- Holds the rear ball bearing of a long 17 mm drive shaft in the aluminium back wall of a robot's elbow.
- Datum: the wall's outer face. The wall has a 40 mm hole, 12 mm deep, and four M4 threads on a 51 mm circle.
- Bearing: 17 × 26 × 5 mm, lying 4 to 9 mm inside the face. A spring on the shaft presses it inward with 50 N.
- Behind the bearing sit rings of 24 mm diameter. A pulley hub, 27 mm across, begins 1 mm outside the face, and the pulley's teeth begin at 9 mm.
- Radial load up to 250 N, at 2270 rpm.
- For service, a toothed belt from inside the elbow must come out through the same 40 mm hole, with the shaft left in place.
- 300 a year.

The belt needs the whole 40 mm hole, so the bearing can't sit in the wall itself. It gets a turned steel cartridge that is drawn off over the shaft's end once the pulley is off and its key, which stands 0.8 mm proud of the shaft, is lifted out.

A 39.92 mm spigot, 12 mm long, centres it in the hole with little play. A 60 × 3 mm flange takes four M4 screws, whose heads end 7 mm outside the face, short of the pulley's teeth. After years in aluminium the spigot may stick, so the flange has two M4 threads for jacking screws.

The bearing's outer ring is pressed into a 25.99 mm bore against a 3 mm lip on the inner side, where the spring pushes it. The lip's 23 mm hole clears the shaft. Toward the outside the bore opens to 30 mm, and both the 24 mm rings and the 27 mm hub turn freely in it.

All diameters are turned; a jig places the holes.

The part in CadQuery (millimetres):

```python
"""Tail holder."""

import cadquery as cq

LEAD_IN = 0.5
NIP = 0.01
SPIGOT_PLAY = 0.08  # off a turned spigot that enters a casting
CLEARANCE = {4: 4.5}

TAIL_HOLE, TAIL_SEAT = 40, -9  # with the holder drawn out, the toothed belt inside the elbow passes through this hole and over the shaft's end
TAIL_CIRCLE = 51

spigot = (TAIL_HOLE - SPIGOT_PLAY) / 2
flange = 60 / 2
bore, seat, mouth = 23 / 2, (26 - NIP) / 2, 30 / 2

# Half section (radius, z), with a lead-in on each open edge
outside = [
    (spigot - LEAD_IN, -12),
    (spigot, -12 + LEAD_IN),
    (spigot, 0),
    (flange - LEAD_IN, 0),
    (flange, LEAD_IN),
    (flange, 3 - LEAD_IN),
    (flange - LEAD_IN, 3),
]
inside = [
    (bore + LEAD_IN, -12),
    (bore, -12 + LEAD_IN),
    (bore, TAIL_SEAT - LEAD_IN),
    (bore + LEAD_IN, TAIL_SEAT),
    (seat, TAIL_SEAT),
    (seat, -3 - LEAD_IN),
    (seat + LEAD_IN, -3),
    (mouth, -3),
    (mouth, 3 - LEAD_IN),
    (mouth + LEAD_IN, 3),
]

holder = (
    cq.Workplane("XZ")
    .polyline(outside + inside[::-1])
    .close()
    .revolve(360, (0, 0, 0), (0, 1, 0))
)

# Tail bolts
holder = (
    holder.faces(">Z")
    .workplane(origin=(0, 0, 3))
    .polarArray(TAIL_CIRCLE / 2, 0, 360, 4)
    .hole(CLEARANCE[4], 3)
)

# Jacking threads
holder = (
    holder.faces(">Z")
    .workplane(origin=(0, 0, 3))
    .polarArray(TAIL_CIRCLE / 2, 45, 360, 2)
    .hole(4, 3)
)

result = holder
```
